A gloved hand carries a 20 kg row of blocks by this grip, all day and in the wet. It goes on the end of a level steel tube, 21.3 mm in diameter, whose straight run is 141 mm long, and must not turn or creep off. Adhesive may be used. Under the grip, the clamp's frame lies 45 mm below the tube's axis at its highest place, which can come under any part of the grip as the clamp is adjusted, and the fingers need 25 mm above it. The frame's bail, a 6 mm rod, runs beside the grip, its centre 32 mm to one side of the tube's axis and 29 mm below it while the tube is down; the tube hinges upward as the hand lifts. The four fingers pull upward with 200 N in all and sit about 20 mm apart. The tube's open end should be covered. Make 4,000 a year.

Wet gloves and weather suggest a solid rubber, so the grip is moulded in black EPDM, in a mould parted along its length with a core pin for the bore. The bore is 20.3 mm, 1 mm under the tube, so the rubber stays stretched on it. Stretch alone slackens with age and slips in the wet, so the grip is pushed on over grip adhesive, which keeps it from turning or creeping off. A 6 mm closed end covers the tube, with a 4 mm hole to let the air out as the grip is pushed on.

It is 105 mm long and about 30 mm wide at its fullest. Four scallops at 20 mm pitch place the fingers and still leave over 3 mm of rubber under the tube. Their floors lie 13.5 mm below the axis, which leaves the fingers 31 mm above the frame. Between the scallops and the bail they have only 24 mm while the tube is down, and over 25 mm once the hand has lifted it by 2 mm. Towards the closed end the underside deepens to about 23 mm, so that the hand does not slide off the back.

Sixteen cross grooves, 1.2 mm deep, give the palm a hold on the rounded top.

The model, in CadQuery:

```python
"""Grip. Runs along X from its mouth."""

import cadquery as cq

HANDLE_D = 21.3
GRIP_L, GRIP_R, GRIP_TAPER, GRIP_SWELL, GRIP_ARCH = 105, 13.5, 1.5, 2, 2
GRIP_BELLY = ((16.5, 7), (17.5, 10), (17.5, 12), (19, 12), (24, 11))  # depth below the axis and corner radius, at even steps
MOUTH_EDGE, END_EDGE = 2, 5
GRIP_SQUEEZE, GRIP_CAP, VENT_D = 1, 6, 4  # the free bore is smaller than the handle
GROOVES, GROOVE_PITCH, FIRST_GROOVE = 16, 5.7, 9
GROOVE_W, GROOVE_ROOT, GROOVE_DEPTH, GROOVE_ARC = 5, 1, 1.2, 170
FINGERS, FINGER_PITCH, FIRST_FINGER = 4, 20, 27
FINGER_R, FINGER_WRAP, FINGER_DROP = 11.5, 22, 13.5
GRIP_BORE = HANDLE_D - GRIP_SQUEEZE


def grip_crown(x):
    """Radius of the grip's round back, and the height of its centre, at x from the mouth."""
    swell = 4 * x / GRIP_L * (1 - x / GRIP_L)
    return GRIP_R - GRIP_TAPER * x / GRIP_L + GRIP_SWELL * swell, GRIP_ARCH * swell


sections = []
for k, (drop, corner) in enumerate(GRIP_BELLY):
    x = GRIP_L * k / (len(GRIP_BELLY) - 1)
    r, z = grip_crown(x)
    section = (
        cq.Workplane("YZ", origin=(x, 0, 0))
        .moveTo(-r, z)
        .lineTo(-r, corner - drop)
        .tangentArcPoint((corner, -corner))
        .lineTo(r - corner, -drop)
        .tangentArcPoint((corner, corner))
        .lineTo(r, z)
        .threePointArc((0, z + r), (-r, z))
        .close()
    )
    sections.append(section.val())

grip = cq.Workplane(obj=cq.Solid.makeLoft(sections))
grip = grip.faces("<X").edges().fillet(MOUTH_EDGE)
grip = grip.faces(">X").edges().fillet(END_EDGE)

for k in range(GROOVES):
    x = FIRST_GROOVE + k * GROOVE_PITCH
    r, z = grip_crown(x)
    top, root = r + GROOVE_DEPTH / 4, r - GROOVE_DEPTH
    groove = (
        cq.Workplane("XY", origin=(x, 0, z))
        .transformed(rotate=((180 - GROOVE_ARC) / 2, 0, 0))
        .moveTo(-GROOVE_W / 2, top)
        .radiusArc((-GROOVE_ROOT / 2, root), GROOVE_W / 2)
        .lineTo(GROOVE_ROOT / 2, root)
        .radiusArc((GROOVE_W / 2, top), GROOVE_W / 2)
        .close()
        .revolve(GROOVE_ARC, (0, 0, 0), (1, 0, 0))
    )
    grip = grip.cut(groove)

for k in range(FINGERS):
    center = cq.Vector(FIRST_FINGER + k * FINGER_PITCH, 0, FINGER_WRAP - FINGER_DROP)
    finger = cq.Solid.makeTorus(FINGER_WRAP + FINGER_R, FINGER_R, center, cq.Vector(1, 0, 0))
    grip = grip.cut(cq.Workplane(obj=finger))

for d, depth in ((GRIP_BORE, GRIP_L - GRIP_CAP), (VENT_D, GRIP_L)):
    grip = grip.cut(cq.Workplane("YZ").circle(d / 2).extrude(depth))

result = grip
```
